- 1,200 a year, one in each gas regulator. It keeps high purity gas below from springs and air above, and moves the poppet.
- Datum: the body's sealing land, which starts at 52 mm diameter in a 58.1 mm pocket.
- A support ring pinches the rim from above with 24 kN. Its flat runs from 47 to 52.8 mm diameter; further in it vaults up to 1.2 mm above the rim's top at 34.8 mm.
- Poppet: C-22, with a 4 mm stud on a 5.8 mm shoulder that lies 1 mm above the datum when shut. This joint must be gas tight.
- A plate pushes down on the middle, inside 23.8 mm diameter.
- Below, a steel member carries the foil from 47 to 51.8 mm diameter, level with the datum. Inside 47 mm it is dished 0.4 mm deep, and catches the middle at full travel.
- Travel: 0.4 mm down, 0.2 mm up at most.
- A net spring push of 666 N must balance at least 6 bar.
- With the outlet evacuated, air presses from above with up to 0.101 MPa, and the diaphragm hangs from the poppet.

The gas allows no rubber, so the diaphragm is metal foil, 0.15 mm thick. C-22 matches the poppet, to which it is welded round a 4.1 mm hole. The foil is blanked and pressed in shallow forms.

One convolution, 1 mm high between 23 and 47 mm diameter, lets the middle travel without stretching the foil flat. Its mean diameter of 35 mm gives 962 mm², so 666 N balances 6.9 bar. Its crown lies 0.2 mm under the support ring's vault, which catches the outer half under overpressure.

The middle rises as a cone, from 22 mm diameter to the poppet's shoulder. Under vacuum 97 N hangs there. The cone carries it mostly as pull: 97 / (π × 5.8 × 0.15 × sin 7°) = 290 MPa. A flat middle would have to carry it by bending at the shoulder. Some bending remains on top of the 290 MPa, so the foil is half hard rather than annealed.

The rim is left flat out to 57.8 mm for the metal seal.

CAD program (CadQuery, mm):

```python
"""Regulator diaphragm. Its coned middle hangs on the poppet's collar while the outlet is under vacuum."""

import cadquery as cq

FOIL = 0.15
LAND_D = 58
POPPET_COLLAR = 5.8
STUD_D = 4
WAVE_FROM, FREE_D, WAVE_H = 23, 47, 1
PEAK_D, PEAK_H = 22, 1  # the diaphragm's middle rises in a cone to the poppet's collar
R_FOIL_D = LAND_D - 0.2

hole, edge = STUD_D / 2 + 0.05, R_FOIL_D / 2
wave_mid = (WAVE_FROM + FREE_D) / 4

result = (
    cq.Workplane("XZ")
    # underside, from the hole outwards
    .moveTo(hole, PEAK_H)
    .lineTo(POPPET_COLLAR / 2, PEAK_H)
    .lineTo(PEAK_D / 2, 0)
    .lineTo(WAVE_FROM / 2, 0)
    .threePointArc((wave_mid, WAVE_H), (FREE_D / 2, 0))
    .lineTo(edge, 0)
    # top side, back to the hole
    .lineTo(edge, FOIL)
    .lineTo(FREE_D / 2, FOIL)
    .threePointArc((wave_mid, WAVE_H + FOIL), (WAVE_FROM / 2, FOIL))
    .lineTo(PEAK_D / 2, FOIL)
    .lineTo(POPPET_COLLAR / 2, PEAK_H + FOIL)
    .lineTo(hole, PEAK_H + FOIL)
    .close()
    .revolve(360, (0, 0, 0), (0, 1, 0))
)
```
